A pallet shuttle lifts with four cranks, each on the squared end of a shaft. Design what holds a crank on.

- The crank is 18 mm thick, with a 22 mm square hole. The shaft ends 0.5 below the crank's outer face, and has a shoulder behind it.
- The shaft's end has two M6 threads, 13.5 deep. They are 5.5 either side of the axis, on a line square to the crank's arm.
- A roller 35 across and 19 long turns on the crank's outer face, its axis 26.5 from the shaft's. Nothing but its two tracks may touch it. These are flat faces that come within 18 of the shaft's axis, one above and one below, and they begin 2.5 outside the crank.
- The roller carries up to 7.3 kN, with its middle 27.5 outside the shoulder. The load reverses as the crank turns from lifting to lowering.
- The crank must neither rock nor creep along the square.

Volume: 800 a year.

Rocking is the real load: 7.3 kN x 27.5 mm = 200 N m. The crank has to be clamped hard to the shoulder, not just kept from falling off.

Two M6 screws of class 12.9 give about 26 kN. Acting at least 11 mm from the tilting edge, that resists 286 N m. The shaft's end lies 0.5 below the crank, so all of the force reaches the crank.

The keeper is a disc 32 across and 8 thick, which overlaps the square hole on three sides. On the fourth it has a flat 7.5 from the axis, because the roller comes within 9; that leaves 1.5 clear. The tracks stay 2 clear of its rim.

About 225 mm² bears on the crank, at 115 MPa, which mild steel would stand. But the disc also bends: each screw pulls with 13 kN, 5.5 mm inside the edge of the square hole, on a section that is 8 thick and 15.9 wide without the screw's hole. That makes up to 420 MPa, so it is 42CrMo4, hardened and tempered to yield at 750 MPa or more, rather than mild steel. It is a flat shape with two 6.6 mm holes, so it is cut by laser and drilled.

The part in CadQuery (millimetres):

```python
"""Crank keeper. Its two screws clamp a crank to the shaft's shoulder with 26 kN, so that it neither rocks nor walks. The flat clears the roller."""

import cadquery as cq

CLEAR = {3: 3.4, 4: 4.5, 5: 5.5, 6: 6.6, 8: 9, 10: 11, 12: 13.5}
STROKE = 26
ROLLER_GAP = 0.5  # a level crank's roller is clear of both its tracks
CRANK_R = STROKE + ROLLER_GAP
FOLLOWER_D = 35
KEEPER_D = 32
KEEPER_T = 8
KEEPER_SCREW_PITCH = 11

window = (
    cq.Workplane("XY")
    .box(KEEPER_D, 2 * KEEPER_D, KEEPER_T, centered=(False, True, False))
    .translate((CRANK_R - FOLLOWER_D / 2 - 1.5, 0, 0))
)

keeper = (
    cq.Workplane("XY")
    .circle(KEEPER_D / 2)
    .extrude(KEEPER_T)
    .cut(window)
    .faces(">Z")
    .workplane(origin=(0, 0, 0))
    .pushPoints([(0, -KEEPER_SCREW_PITCH / 2), (0, KEEPER_SCREW_PITCH / 2)])
    .hole(CLEAR[6])
)

result = keeper
```
